A mower's cutter motor moves up and down through a hole in the sealed chassis, and a flexible part must close the ring-shaped gap round it against wet grass and a hose. Take the motor's axis and the chassis face above as datum: the outer edge is clamped against that face at 48.9 mm radius, and the inner edge at 24.3 mm radius against a foot that lies 15.8 mm below the face in the highest setting and 55.8 mm in the lowest; both clamps are grooves 3.6 mm wide and 2.4 mm deep, with a 1 mm slit for the sheet to leave by. In the highest setting there is room out to a radius of 45 mm, from 17 mm below the face beside the inner clamp to 26 mm below it beyond 35 mm radius; 30,000 a year.

At the lowest cut the clamps' sheet lines lie 55.8 mm apart in height and 24.6 mm in radius, so the straight distance is 61 mm. The sheet is folded to about 70 mm between the beads, and it unrolls without ever being pulled tight.

The folds stand upright, one inside the other, because the room is deeper than it is wide. Their walls lean about 5 degrees, so two mould halves draw straight apart with no undercut. Corners are rounded at 2 mm so that they roll rather than crease.

A wall of 0.9 mm passes the 1 mm slit and bends easily. Each edge carries a bead 2.4 mm wide and 3 mm high. The groove squeezes it by 20 % in height and leaves it room to spread sideways.

EPDM bears weather, water and repeated bending. The folds open downward, so clippings can collect in them.

CAD program (build123d, mm):

```python
"""Bellows. Thin folds between two beads, each shut in a groove: 70 mm unrolled, of which the lowest cut takes 61.

Drawn in the highest setting, on the motor's axis, with z up from the lawn: the chassis face lies at z = 100 (WELL_Z) and the inner clamp's foot at 84.2 (CUP_FOOT).
"""

import math
from build123d import *

GUARD_Z = 81.8
WELL_Z = 100
FOLD_T = 0.9
BEAD = (2.4, 3)
BEAD_SET = 2.4
BEAD_RS = (24.3, 48.9)
CUP_FOOT = GUARD_Z + BEAD_SET


def corner_arcs(points, r):
    """Start, middle and end of the arc that rounds each corner of a line in space."""
    arcs = []
    for before, point, after in zip(points, points[1:], points[2:]):
        a, b = (point - before).normalized(), (after - point).normalized()
        half = math.radians(a.get_angle(b)) / 2
        arcs.append((point - a * (r * math.tan(half)), point + (b - a).normalized() * (r / math.cos(half) - r), point + b * (r * math.tan(half))))
    return arcs


def path_edges(points, r):
    arcs = corner_arcs(points, r)
    ends = [points[0], *(p for arc in arcs for p in (arc[0], arc[2])), points[-1]]
    return [*(Edge.make_line(a, b) for a, b in zip(ends[::2], ends[1::2])), *(Edge.make_three_point_arc(*arc) for arc in arcs)]


inner, outer, low, high = CUP_FOOT - FOLD_T / 2, WELL_Z - FOLD_T / 2, GUARD_Z - 5, WELL_Z - 2
r = BEAD_RS[0]
line = [(r, inner), (r + 4.7, inner), (r + 6, high), (r + 10.5, high), (r + 12.5, low), (r + 17, low), (r + 19, outer), (BEAD_RS[1], outer)]
with BuildPart() as bellows:
    path = Wire(path_edges([Vector(x, 0, z) for x, z in line], 2))
    with BuildSketch(Plane.XZ):
        add(Face(path.moved(Rot(-90, 0, 0)).offset_2d(FOLD_T / 2)))
        with Locations(*zip(BEAD_RS, (CUP_FOOT - BEAD_SET / 2, WELL_Z - BEAD_SET / 2))):
            Rectangle(*BEAD)
    revolve(axis=Axis.Z)

result = bellows.part
```
